- Links the slide shoe of a drone's sensor module to the electronics case below, and shelters the cables between them.
- Datum: the shoe's underside, on the centre line, 16 behind the shoe's rear screws; y aft, z up.
- Shoe: M2.5 screws come up from below at x = ±8.5, y = -45 and -16.
- Connector on the shoe: M2 screws at (±3.2, -23.3); its lead, with an 11 x 4.5 plug fitted, passes at (0, -17).
- Electronics case: its lid's top is at z = -17.7, from y = -28 aft, and has a cable window. M2 screws rise through it at x = ±26.5, y = -19.5 and 10.5.
- Lidar: a 93 mm drum along y, ahead of y = -31, its top at z = -28.2. Its cable rises at y = -42 and runs aft into the window. It is bolted to an upright plate, 100 wide, from y = -31 to -28, whose top is at z = -19.7.
- Load: about 1 kg hangs below, half of it the lidar; some 460 N in a hard landing. Dust; 400 a year.

It has to be a strut and a cable cover at once, so it is a hollow box, milled from a block of 6061 from below and anodised.

It is 60 wide and 68 long, with walls of 1.3 and a roof of 1.5. The load passes from four bosses in the walls, with M2 threads 5 deep, up into the roof and its four shoe screws. The lidar's half of the mass hangs ahead of these bosses, so the front two are loaded hardest.

Behind the lidar's seat the box ends on the lid, 17.7 down. Ahead of it the wall runs on as a skirt to 27.7, half a millimetre above the drum's crown. The lidar's cable thus rises and turns aft under cover. But the drum falls away to the sides and leaves 11.5 open below the skirt at x = ±30, where dust gets in: before the module flies, the lid's cable window, 40 x 31, must be packed with foam round the cables.

The slot in the roof is 11.5 x 5, to let the connector's lead through with its plug already on. It is a rectangle with corner radii of 0.5, which leaves the plug 0.25 on every side: with round ends it would be only 8.7 long over the plug's height of 4.5, 2.3 too short. A 1 mm cutter makes it from above, where it is only 1.5 deep. The plug must pass the shoe's slot too, so the shoe's designer is asked to make that a rectangle of 11.5 x 5 as well, with corner radii of 0.5 at most.

Inside corners have a radius of 3.2 for a 6 mm cutter, which can clear the pocket in one setting.

The part in build123d (millimetres):

```python
"""Neck. Here z = 0 lies 44.3 above the brief's datum, so the roof's top is at z = -44.3; x and y are the brief's."""

from build123d import *

BELLY = -14.5
PLUG_SLOT = (11.5, 5)
PLUG_CORNER = 0.5  # round ends would stop the plug
SPACER_L = 8
MOUNT_T = 1.5
DAMPER_H = 10
OUTRIGGER_V = BELLY - SPACER_L
PLATE_V = OUTRIGGER_V - MOUNT_T - DAMPER_H
MOUNT_V = PLATE_V - MOUNT_T
RECEIVER_T = 6.5
SHOE_T = 2
SHOE_SCREWS = [(x, u) for x in (-8.5, 8.5) for u in (-45, -16)]
PAYLOAD_PLUG_SCREWS = [(-3.2, -23.3), (3.2, -23.3)]
SHOE_V = MOUNT_V - RECEIVER_T - 0.3
NECK_X, NECK_U, NECK_FRONT, NECK_SKIRT, CASE_WALL = 30, (-54, 14), (8, -45), -72, 1.3
NECK_V, NECK_ROOF, PLUG_WAY = SHOE_V - SHOE_T, 1.5, (0, -17)
NECK_SCREWS = [(x, u) for x in (-26.5, 26.5) for u in (-19.5, 10.5)]
LOGGER_LID_T = 2
LOGGER_V = (-76.5, -64)
LIDAR_U = -31
THREAD_PITCH, M2_DEPTH = {2: 0.4, 2.5: 0.45, 3: 0.5}, 5
CLEAR = {2: 2.4, 2.2: 2.4, 2.5: 2.9, 3: 3.4}
UP = (0, 0, 1)
DOWN = (0, 0, -1)
HANGING = (Align.CENTER, Align.CENTER, Align.MAX)
CUT = Mode.SUBTRACT


def facing(x, y, z, way=UP):
    """A place on a face that looks that way: holes and screw shanks go in against it."""
    return Location(Plane((x, y, z), z_dir=way))


def outline(points, plane=Plane.XY):
    """A sketch through corners (a, b), or (a, b, radius) where they are rounded."""
    corners = [p[:2] for p in points]
    if sum(a[0] * b[1] - a[1] * b[0] for a, b in zip(corners, corners[1:] + corners[:1])) < 0:
        corners.reverse()
    with BuildSketch(plane) as sketch:
        Polygon(*corners, align=None)
        for a, b, radius in (p for p in points if len(p) == 3):
            fillet(sketch.vertices().sort_by_distance((a, b, 0))[0], radius)
    return sketch.sketch


def symmetric(half):
    return [*half, *((-p[0], *p[1:]) for p in reversed(half))]


def rectangle(a0, a1, b0, b1, radius=0, plane=Plane.XY):
    return outline([(a, b, radius)[:3 if radius else 2] for a, b in ((a0, b0), (a1, b0), (a1, b1), (a0, b1))], plane)


def block(x0, x1, y0, y1, z0, z1, mode=Mode.ADD):
    extrude(rectangle(x0, x1, y0, y1, plane=Plane.XY.offset(z0)), z1 - z0, mode=mode)


def drill(places, d, depth):
    with Locations(*places):
        Cylinder(d / 2, depth, align=HANGING, mode=CUT)


def slot(places, size, radius, depth, rotation=0):
    """A slot with square ends, whose corners have this radius."""
    with BuildSketch(*places) as sketch:
        RectangleRounded(*size, radius, rotation=rotation)
    extrude(sketch.sketch, -depth, mode=CUT)


def tap(places, d, depth):
    """Blind threads, over a tapping hole that is two pitches deeper."""
    drill(places, d, depth)
    drill(places, d - THREAD_PITCH[d], depth + 2 * THREAD_PITCH[d])


def at_height(points, z, way=UP):
    return [facing(x, y, z, way) for x, y in points]


LID_V = LOGGER_V[1] + LOGGER_LID_T

(u0, u1), (flat, corner), wall = NECK_U, NECK_FRONT, CASE_WALL
with BuildPart() as neck:
    extrude(outline(symmetric([(flat, u0, 2), (NECK_X, corner, 2), (NECK_X, u1, 3)]), Plane.XY.offset(NECK_SKIRT)), NECK_V - NECK_SKIRT)
    with BuildSketch(Plane.XY.offset(NECK_SKIRT)) as room:
        add(outline(symmetric([(flat - 0.3, u0 + wall), (NECK_X - wall, corner + 0.9), (NECK_X - wall, u1 - wall)])))
        with Locations(*NECK_SCREWS):
            Circle(3.3, mode=CUT)
        fillet(room.vertices(), 3.2)
    extrude(amount=NECK_V - NECK_ROOF - NECK_SKIRT, mode=CUT)
    block(-NECK_X, NECK_X, LIDAR_U - 0.2, u1, NECK_SKIRT, LID_V, CUT)
    tap(at_height(NECK_SCREWS, LID_V, DOWN), 2, M2_DEPTH)
    drill(at_height(SHOE_SCREWS, NECK_V), CLEAR[2.5], NECK_ROOF)
    drill(at_height(PAYLOAD_PLUG_SCREWS, NECK_V), CLEAR[2], NECK_ROOF)
    slot([Pos(*PLUG_WAY, NECK_V)], PLUG_SLOT, PLUG_CORNER, NECK_ROOF)

result = neck.part
```
